At the foot of a battery tower, the string of cells has to be joined to the line that returns its current to the top. This part makes that joint, under the socket in the base.

Datum: midway between the two live contacts, z = 0 on their lower end faces.

- Live contacts: at y = ±20, faces 10.9 mm across, M5 screws from below with 10 mm washers.
- Earth contact: at y = 0 between them. A 12 mm wide earth strap leaves it along x, and its screw head reaches down to z = -6.
- A plastic cover closes the space at z = -21.3.

It carries 25 A continuously, at up to 576 V DC. Bare live metal must stay 5.5 mm from earthed metal. The space is dry, at -5 to +45 °C, without ventilation. Quantity: 50,000 a year.

The earth contact stands in the direct way between the live ones, so the bar dips under it. Copper strip of 12 x 1.5 mm is stamped and bent in a progressive die and tinned. At 25 A it carries 25 / 18 = 1.4 A/mm², and 25 / 9.75 = 2.6 A/mm² beside the 5.5 mm holes.

- **Depth of the dip:** its upper face lies at z = -12, 6 mm below the earth screw's head. The lowest face, at -13.5, stays 7.8 mm above the cover.
- **Legs:** their inner faces stand at y = ±10.7. The bends then end at 14.2, just short of the contact faces at 14.55, so these bear fully, and the washers at 15 lie flat.
- **Insulation:** the legs pass the earth strap at 10.7 - 6 = 4.7 mm, less than the 5.5 mm allowed for bare metal. The bar is therefore epoxy coated between its laps, which stay bare for the joints.

CAD program (OpenSCAD, mm):

```openscad
// Base bridge. Closes the foot of the string, and dips under the earth socket on its way.

$fn = 96;
eps = 0.01;

CLEAR_5 = 5.5;  // clearance hole for M5, ISO 273
RETURN_Y = -20;
SERIES_Y = 20;
// copper bars, the radius of their bends and corners, and how far they run past a hole
BAR_W = 12;
BAR_T = 1.5;
BAR_R = 2;
BAR_END = 8;
BRIDGE_DIP = 12;

shoulder = 10.7;
end = SERIES_Y + BAR_END;

function arc(centre, r, from, to) =
    let (steps = $fn / 4)
    [for (i = [0 : steps])
        let (a = from + (to - from) * i / steps)
        centre + r * [cos(a), sin(a)]];

function reversed(points) = [for (i = [len(points) - 1 : -1 : 0]) points[i]];
function mirrored(points) = [for (p = points) [-p[0], p[1]]];

// The section of the bent sheet, running a little past both ends.
module folded() {
    upper = [shoulder + BAR_R + BAR_T, -BAR_R - BAR_T];  // centres of the bends
    lower = [shoulder - BAR_R, -BRIDGE_DIP + BAR_R];
    near = concat(
        [[end + 1, 0]],
        arc(upper, BAR_R + BAR_T, 90, 180),
        arc(lower, BAR_R, 0, -90)
    );
    far = concat(
        [[end + 1, -BAR_T]],
        arc(upper, BAR_R, 90, 180),
        arc(lower, BAR_R + BAR_T, 0, -90)
    );
    polygon(concat(near, reversed(mirrored(near)), mirrored(far), reversed(far)));
}

// The bar from above, with its round corners and the screw holes.
module plan() {
    difference() {
        offset(r = BAR_R)
            square([BAR_W - 2 * BAR_R, 2 * (end - BAR_R)], center = true);
        for (y = [RETURN_Y, SERIES_Y])
            translate([0, y]) circle(d = CLEAR_5);
    }
}

intersection() {
    rotate([90, 0, 90])
        linear_extrude(BAR_W + 2, center = true) folded();
    translate([0, 0, -BRIDGE_DIP - BAR_T - eps])
        linear_extrude(BRIDGE_DIP + BAR_T + 2 * eps) plan();
}
```
